Design the port half of the middle fuselage skin for an unmanned aircraft; 12 a year. Datum: nose tip, floor and centre plane, in mm.

It runs from the nose cap's seam at 612 aft to the cowling's at 2,760, and is bonded to the starboard half on the centre plane, over butt straps inside, 25 wide. Lines (aft: half width, belly, crown): 620: 252, 641, 1,083; 1,300: 315, 695, 1,328; 2,100: 326, 761, 1,502; 2,800: 294, 852, 1,552.

Through it pass:
- wing spar, 30 x 82, at 2,203 aft and 1,376 high, leaning 7.5°
- 45 tube at 1,978 and 1,363
- landing leg, 80 x 20, through the belly near 2,497 aft, 160 out, running outward and 47° down
- turret neck, 130 across, on the belly's centre line at 1,233
- wing wiring, 17 across, at 2,142 and 1,368
- brake hose, 5 across, through the belly at 2,558 aft, 159 out
- two radar leads, 4 across, on the belly's centre line at 2,150, into the radome
- fuel filler, 70 across, on the crown's centre line at 2,086
- fuel drain, 14 across with 8 of room all round, on the belly's centre line at 1,961
- M6 antenna studs on the centre line, at 663 in the crown and 750 in the belly
- two air vents, 100 across, in the belly at 950 and 1,640 aft, 110 out

A hatch takes the upper flank and the crown from 716 to 1,763 aft, above a line from 990 high at 825 to 1,076 at its rear, and a parachute lid, 368 long and 56 deep, the crown at 2,422. A 186 x 74 door is centred at 1,088 and 922 high. Frames inside, mostly 200 to 400 mm apart behind the hatch, bring in up to 16 kN of shear; under the hatch the flanks have no frames for some 1.2 m, and two keel beams carry the nose. Rain and salt air. Openings may move after the first aircraft.

The shape is a deep double curve, wanted 12 times a year, with openings that may move. I stretch-form 5052-H32 sheet over a one-sided block and trim it afterwards; a moved opening then costs a new trim path and no new block.

The wall is 0.8 mm. Even if all 16 kN crossed one section, two flanks about 740 mm deep would see some 14 MPa. Beside the door, under the hatch, only some 260 mm of each flank is left, which would make 38 MPa; there the keel beams carry the nose. The sheet yields in shear at some 110 MPa but wrinkles first, at some 10 to 18 MPa between frames 200 to 400 mm apart, and can do so sooner under the hatch, where the flanks have no frames. The load splits fore and aft of the spar, so less than 14 MPa arises, but the margin is thin. The flanks of the first fuselage must be watched under proof load, and stiffeners bonded in where they wrinkle.

The section has 1.5° of draft at the centre plane, so that the half lifts off its block. Both ends stop short of their seams, with a 1.5 mm gap toward the cowling, which has to come off.

The spar's opening is 54 x 85 mm with rounded corners, and leans with the spar. The tube's hole is 46 mm and the neck's 136 mm. Two overlapping 48 mm holes make the leg's slot, so one cutter size does it. Hatch and door openings keep a 1.5 mm gap round their panels. A groove 0.15 mm deep runs down the flank from the hatch's rear edge.

The wing's wiring passes its 28 mm hole with only some 3 mm to a 0.8 mm edge, which would chafe the servos' leads if it were left bare. Nylon edge trim, 1.5 mm thick, is bonded into that hole and the brake hose's before anything is drawn through; it leaves the wiring some 1.5 mm and the hose 2 mm.

A bilge drain at 2,350 aft and 215 out would lie some 45 mm above the belly's centre line, and rain that gets past the parachute's lid would stay below it. So the skin has none there, and the water leaves by the fuel drain's 30 mm hole at 1,961. The designers of the four frames behind that hole are asked for half-round notches of 4 mm radius at the frames' feet, on each side of the seam's strap, to let water run forward; without them it stands behind each frame. The radar leads' hole on its way is packed with sealant from below, before the radome goes on. That also holds the leads clear of its bare edge, which is only 1.5 mm away.

CAD program (build123d, mm):

```python
"""Fuselage port. The constants have x toward port, y aft from the nose and z up from the floor; the finished solid has x aft, y up and z toward port."""

import math
from bisect import bisect
from functools import cache
from typing import Callable, NamedTuple
from build123d import *

PORT = 1
X, Y, Z = Vector(1, 0, 0), Vector(0, 1, 0), Vector(0, 0, 1)


def leaning(origin, angle):
    """A frame whose y rises aft by the angle; its z leans forward as much."""
    return Plane(origin, x_dir=X, z_dir=Z.rotate(Axis.X, angle))


HULL_WALL = 0.8
BOND = 0.15
SEAM = 1.5
LINE_DEEP = 0.15  # a panel line is a shallow groove, cut by a round as wide as a seam
DRAFT = math.tan(math.radians(1.5))  # of the halves at their parting
HULL_ROWS = [
    (0, 1, 693, 695, 694, 0, 2),
    (15, 36, 662, 731, 695, 0.05, 2),
    (60, 73, 641, 787, 699, 0.12, 2.1),
    (160, 126, 629, 860, 714, 0.2, 2.3),
    (350, 195, 627, 967, 750, 0.26, 2.6),
    (620, 252, 641, 1083, 797, 0.27, 2.8),
    (950, 292, 665, 1210, 852, 0.24, 2.9),
    (1300, 315, 695, 1328, 911, 0.18, 2.9),
    (1700, 325, 730, 1436, 974, 0.08, 2.9),
    (2100, 326, 761, 1502, 1034, 0, 2.8),
    (2500, 315, 795, 1537, 1098, -0.08, 2.7),
    (2800, 294, 852, 1552, 1165, -0.1, 2.4),
    (3050, 260, 958, 1560, 1248, -0.1, 2.2),
    (3250, 200, 1112, 1564, 1345, -0.06, 2),
    (3440, 102, 1354, 1562, 1458, 0, 2),
]
NOSE_SEAM = 612
COWL_SEAM = 2760
HATCH = [(705, 1135), (825, 990), (1763, 1076), (1763, 1520)]  # the seam, in y and z
DOOR_AT, DOOR_SIZE = (1088, 922), (186, 74)
HULL_LINE = 830  # a panel line runs on from the hatch's rear seam, down the flank to this height
LID_Y, LID_LONG, LID_DEEP = 2422, 368, 56  # the lid over the parachute, the wing pins and the fuel fittings
ANTENNAS = [(663, 1), (1233, 1), (750, -1)]
RADOME = leaning((0, 2275, 786), 4.5)
WING = leaning((0, 2200, 1400), 7.5)
STUB_H = -24
STUB_DEPTH = 82
DRAG_AT = (-225, -8)
DRAG_D = 45
LOOM_C = -62  # the wing's loom runs so far ahead of the spar
TYRE_D = 260
MAIN_AXLE = Vector(818, 2557, TYRE_D / 2)
LEG = leaning((0, MAIN_AXLE.Y, MAIN_AXLE.Z), 7.5)  # the main legs lie in its x-z plane
LEG_TOP = (172, 676)
LEG_KNEE = (735, 68)
LEG_FRONT, LEG_REAR = [(-195, -9.8), (20, -9.8), (680, -16)], [(-195, 70.2), (-45, 70.2), (680, 16)]  # its edges: along the leg from the belly, aft
LEG_HOSE = 92
BALL_AT = Vector(0, 1233, 485)
NECK_D = 130
TANK_SIZE = (512, 422)
TANK_H = -340
TANK_PORTS = {"Filler": (0, -100, 1, 50), "Fuel outlet": (40, 95, 1, 28), "Tank vent": (-30, 100, 1, 28), "Fuel return": (-100, 100, 1, 28), "Drain valve": (0, -322, -1, 28)}  # x, along the chord, roof or floor, hole
FILLER_D = 70
DRAIN_HOLE = 30  # round the fuel drain; rain from the bilge leaves by it too
BAY_VENTS = [(950, 110), (1640, 110)]
VENT_SIZE = (100, 14, 2)


def smooth(rows):
    """The natural cubic spline through rows (t, values...), as a function of t."""
    ts, columns = [r[0] for r in rows], []
    for values in list(zip(*rows))[1:]:
        gain, bend = [0] * len(ts), [0] * len(ts)
        for k in range(1, len(ts) - 1):
            before, after = ts[k] - ts[k - 1], ts[k + 1] - ts[k]
            pivot = 2 * (before + after) - before * gain[k - 1]
            turn = 6 * ((values[k + 1] - values[k]) / after - (values[k] - values[k - 1]) / before)
            gain[k], bend[k] = after / pivot, (turn - before * bend[k - 1]) / pivot
        for k in range(len(ts) - 2, 0, -1):
            bend[k] -= gain[k] * bend[k + 1]
        columns.append((values, bend))

    def at(t):
        k = min(max(bisect(ts, t) - 1, 0), len(ts) - 2)
        h = ts[k + 1] - ts[k]
        q = (t - ts[k]) / h
        p = 1 - q
        return [p * v[k] + q * v[k + 1] + ((p**3 - p) * m[k] + (q**3 - q) * m[k + 1]) * h * h / 6 for v, m in columns]

    return at


def spread(a, b, count):
    return [a + (b - a) * k / (count - 1) for k in range(count)]


def solve(f, a, b):
    """Where f passes zero between a and b."""
    rising = f(a) < f(b)
    for _ in range(26):
        a, b = ((a + b) / 2, b) if (f((a + b) / 2) < 0) == rising else (a, (a + b) / 2)
    return (a + b) / 2


def normal(surface, a, b):
    return (surface(a + 0.01, b) - surface(a - 0.01, b)).cross(surface(a, b + 1e-4) - surface(a, b - 1e-4)).normalized()


def under(surface, depth):
    """The surface that lies so deep under this one."""
    return lambda a, b: surface(a, b) - normal(surface, a, b) * depth


def spline(points):
    return Edge.make_spline([Vector(p) for p in points], parameters=list(range(len(points))))


def outline(*runs):
    """A flat face: each run is a point, or a list of points on a curve; straight lines join them."""
    runs = [[Vector(p) for p in run] if isinstance(run, list) else [Vector(run)] for run in runs]
    edges = []
    for run, following in zip(runs, runs[1:] + runs[:1]):
        edges += [Edge.make_spline(run)] if len(run) > 1 else []
        edges += [Edge.make_line(run[-1], following[0])] if (run[-1] - following[0]).length > 1e-5 else []
    face = Face(Wire(edges))
    return face if face.normal_at().Z > 0 else -face


def half_body(surface, stations, depth=0.0, foot=1.0, ruled=False, marks=41):
    """The solid under a surface (a along x; b from rim to rim over +z), so deep under it, on a foot below z = 0."""
    rings, inner = [], under(surface, depth)
    for a in stations:
        points = [inner(a, b) for b in spread(0, 1, marks)]
        across = surface(a, 1) - surface(a, 0)
        across = Vector(across.X, across.Y, 0).normalized()
        if a in (stations[0], stations[-1]):
            face = across.cross(Z)
            runs = [(surface(a + 0.01, b) - surface(a - 0.01, b)).normalized() for b in spread(0, 1, marks)]
            level = surface(a, 0).dot(face)
            if min(abs(run.dot(face)) for run in runs) < 0.25:  # a closed end
                runs, level = [face] * marks, points[marks // 2].dot(face)
            points = [p + run * ((level - p.dot(face)) / run.dot(face)) for p, run in zip(points, runs)]
        last, first = (p - Z * (p.Z + foot) + across * (way * 0.08 * (p.Z + foot)) for p, way in ((points[-1], 1), (points[0], -1)))
        rings.append(Wire([spline(points), Edge.make_line(points[-1], last), Edge.make_line(last, first), Edge.make_line(first, points[0])]))
    return Solid.make_loft(rings, ruled)


class Panel(NamedTuple):
    """A formed skin, drawn over +z."""

    surface: Callable
    stations: list
    wall: float
    span: tuple  # its trimmed ends in x
    cuts: tuple = ()  # trimmed off its rim, seen along z
    holes: tuple = ()  # point on the outside, outward axis, diameter
    ruled: bool = False
    aft: float = 5000  # its trimmed edge in y
    depth: float = 0  # how far its outside lies under the surface
    floor: float = 0.6 * BOND
    strip: float = 0  # what the windows leave standing at the seam
    windows: tuple = ()  # routed out, seen along z
    lines: tuple = ()  # panel lines: a, and b at both ends


def panel_line(panel, a, start, end):
    """The way of the groove's centre."""
    return [under(panel.surface, LINE_DEEP - SEAM / 2)(a, b) for b in spread(start, end, 25)]


@cache
def formed(panel, *words):
    """The skin that panel(*words) describes."""
    p = panel(*words)
    with BuildPart() as skin:
        add(half_body(p.surface, p.stations, p.depth, p.depth + 1, p.ruled))
        with Locations((p.span[0], p.aft, p.floor)):
            Box(p.span[1] - p.span[0], 10000, 500, align=(Align.MIN, Align.MAX, Align.MIN), mode=Mode.INTERSECT)
        add(half_body(p.surface, p.stations, p.depth + p.wall, p.depth + p.wall + 2.5, p.ruled), mode=Mode.SUBTRACT)
        for cut in (*p.cuts, *p.windows):
            extrude(Pos(0, 0, p.strip) * cut, 500, dir=Z, mode=Mode.SUBTRACT)
        for at, axis, d in p.holes:
            with Locations(Plane(at, z_dir=axis)):
                Cylinder(d / 2, 20 + d, mode=Mode.SUBTRACT)
        for line in p.lines:
            way = spline(panel_line(p, *line))
            add(Solid.sweep(Face(Wire.make_circle(SEAM / 2, Plane(way @ 0, x_dir=X - way % 0 * (way % 0).X, z_dir=way % 0))), way), mode=Mode.SUBTRACT)
    return skin.part


def handed(shape, hand):
    """The shape, or for hand -1 its mirror image in y."""
    with BuildPart() as piece:
        add(shape if hand > 0 else shape.mirror(Plane.XZ))
    return piece.part


def local(plane, point):
    p = Vector(point) - plane.origin
    return Vector(p.dot(plane.x_dir), p.dot(plane.y_dir), p.dot(plane.z_dir))


def world(plane, x, y=0.0, z=0.0):
    x, y, z = x if isinstance(x, (Vector, tuple)) else (x, y, z)
    return plane.origin + plane.x_dir * x + plane.y_dir * y + plane.z_dir * z


def within(plane, origin=(0, 0, 0), x_dir=X, z_dir=Z):
    """A frame given in another frame's coordinates."""
    return Plane(world(plane, Vector(origin)), x_dir=world(plane, Vector(x_dir)) - plane.origin, z_dir=world(plane, Vector(z_dir)) - plane.origin)


def oval(angle, power):
    """Sine and cosine stretched onto a superellipse."""
    s, c = math.sin(angle), math.cos(angle)
    k = (abs(s) ** power + abs(c) ** power) ** (-1 / power)
    return s * k, c * k


def oblong(x, y, wide, high, radius=0.0, angle=0.0):
    with BuildSketch() as sketch, Locations((x, y)):
        RectangleRounded(wide, high, radius, rotation=angle) if radius else Rectangle(wide, high, rotation=angle)
    return sketch.sketch.face()


def disc(x, y, d):
    return Face(Wire.make_circle(d / 2, Plane((x, y, 0))))


HULL = Plane((0, 0, 0), x_dir=Y, z_dir=X)  # the port half's frame: x aft, y up, z outward
hull_rows = smooth([(math.sqrt(r[0]), *r[1:]) for r in HULL_ROWS])


def hull(y, b):
    """The fuselage in the port half's frame; b runs from the belly (0) to the crown (1)."""
    wide, belly, crown, mid, narrow, full = hull_rows(math.sqrt(max(y, 0)))
    out, down = oval(math.pi * b, full if b < 0.5 else 2)
    out *= wide * (1 - narrow * down**2 * (b > 0.5))
    return Vector(y, mid - down * ((mid - belly if b < 0.5 else crown - mid) - DRAFT * out), out)


def hull_mark(y, z):
    return solve(lambda b: hull(y, b).Y - z, 0, 1)


def on_hull(y, b, surface=hull):
    """A frame on the port skin, with z outward."""
    return Plane(surface(y, b), z_dir=normal(surface, y, b))


def stations(start, end):
    return spread(start, end, max(round((end - start) / 70), 4) + 1)


LEG_WAY = Vector(LEG_KNEE[0] - LEG_TOP[0], 0, LEG_KNEE[1] - LEG_TOP[1]).normalized()
LEG_AXIS = within(LEG, (LEG_TOP[0], 0, LEG_TOP[1]), LEG_WAY, LEG_WAY.cross(Y))  # x down the port leg, y aft


def in_hull(point):
    return local(HULL, point)


def hull_hole(point, axis, d):
    return in_hull(point), in_hull(axis), d


def on_belly(y, x):
    return on_hull(y, solve(lambda b: hull(y, b).Z - x, 0, 0.5))


def antenna_frame(y, end):
    """On the centre seam, with z along the skin's normal."""
    b = (end + 1) / 2
    run = hull(y + 1, b) - hull(y - 1, b)
    return Plane(world(HULL, hull(y, b)), x_dir=X * -end, z_dir=Vector(0, -run.Y, run.X) * end)


def antenna_hole(k):
    frame = antenna_frame(*ANTENNAS[k])
    return hull_hole(frame.origin, frame.z_dir, 6.6)


def hatch_face(grow):
    with BuildSketch() as sketch:
        add(outline(*HATCH, (HATCH[0][0], HATCH[-1][1])))
        offset(amount=grow, kind=Kind.INTERSECTION)
        fillet(sketch.vertices().sort_by(Axis.Y)[:2], max(14 + grow, 12))
    return sketch.sketch.face()


def lid_notch(gap):
    """The parachute's opening is a notch in the crown, whose edge stays clear of the lid by the gap."""
    return oblong(LID_Y, hull(LID_Y, 1).Y - LID_DEEP + 100, LID_LONG + 2 * gap, 200 + 2 * gap, 11 + gap, 4)


def leg_hole(c, d):
    s = solve(lambda s: (lambda p: on_belly(p.Y, p.X).origin.Y - p.Z)(world(LEG_AXIS, s, c, 0)), -70, 40)
    return hull_hole(world(LEG_AXIS, s, c, 0), LEG_AXIS.x_dir, d)


def fuselage_panel():
    spar, loom, drag = (in_hull(world(WING, 0, c, h)) for c, h in ((0, STUB_H), (LOOM_C, STUB_H), DRAG_AT))
    windows = (oblong(*DOOR_AT, DOOR_SIZE[0] + SEAM, DOOR_SIZE[1] + SEAM, 12), oblong(spar.X, spar.Y, 54, STUB_DEPTH + 3, 11, 7.5), disc(loom.X, loom.Y, 28), disc(drag.X, drag.Y, DRAG_D + 1))  # edge trim lines the wiring's hole, and the brake hose's
    holes = ((hull(BALL_AT.Y, 0), -Y, NECK_D + 6), *(leg_hole(c, d) for c, d in ((LEG_FRONT[0][1] + 20, 48), (LEG_REAR[0][1] - 20, 48), (LEG_HOSE, 12))),
             *((on_belly(*at).origin, on_belly(*at).z_dir, VENT_SIZE[0]) for at in BAY_VENTS),
             (hull(RADOME.origin.Y - 125, 0), -Y, 12), antenna_hole(0), antenna_hole(2),  # the first is sealed round the radar leads
             *(hull_hole(world(port_frame(name), 0, 0, to_skin(name)), port_frame(name).z_dir, d) for name, d in (("Filler", FILLER_D + 0.3), ("Drain valve", DRAIN_HOLE))))
    y, z = HATCH[2]
    line = y, hull_mark(y, HULL_LINE), hull_mark(y, z - 6)
    return Panel(hull, stations(NOSE_SEAM - 25, COWL_SEAM + 25), HULL_WALL, (NOSE_SEAM + 0.5, COWL_SEAM - SEAM / 2), (hatch_face(SEAM / 2), lid_notch(SEAM)), holes, windows=windows, lines=(line,))


def make_skin(hand, panel, *words):
    return handed(formed(panel, *words), hand)


def port_frame(name):
    """On the tank's roof or floor, with z outward."""
    x, c, way, _ = TANK_PORTS[name]
    return within(WING, (x, c, TANK_H + way * TANK_SIZE[1] / 2), X, Z * way)


def to_skin(name):
    """From a port on the centre line to the outside of the fuselage."""
    end = TANK_PORTS[name][2] > 0
    return solve(lambda z: (lambda p: p.Z - hull(p.Y, end).Y)(world(port_frame(name), 0, 0, z)), 0, 400)


result = make_skin(PORT, fuselage_panel)
```
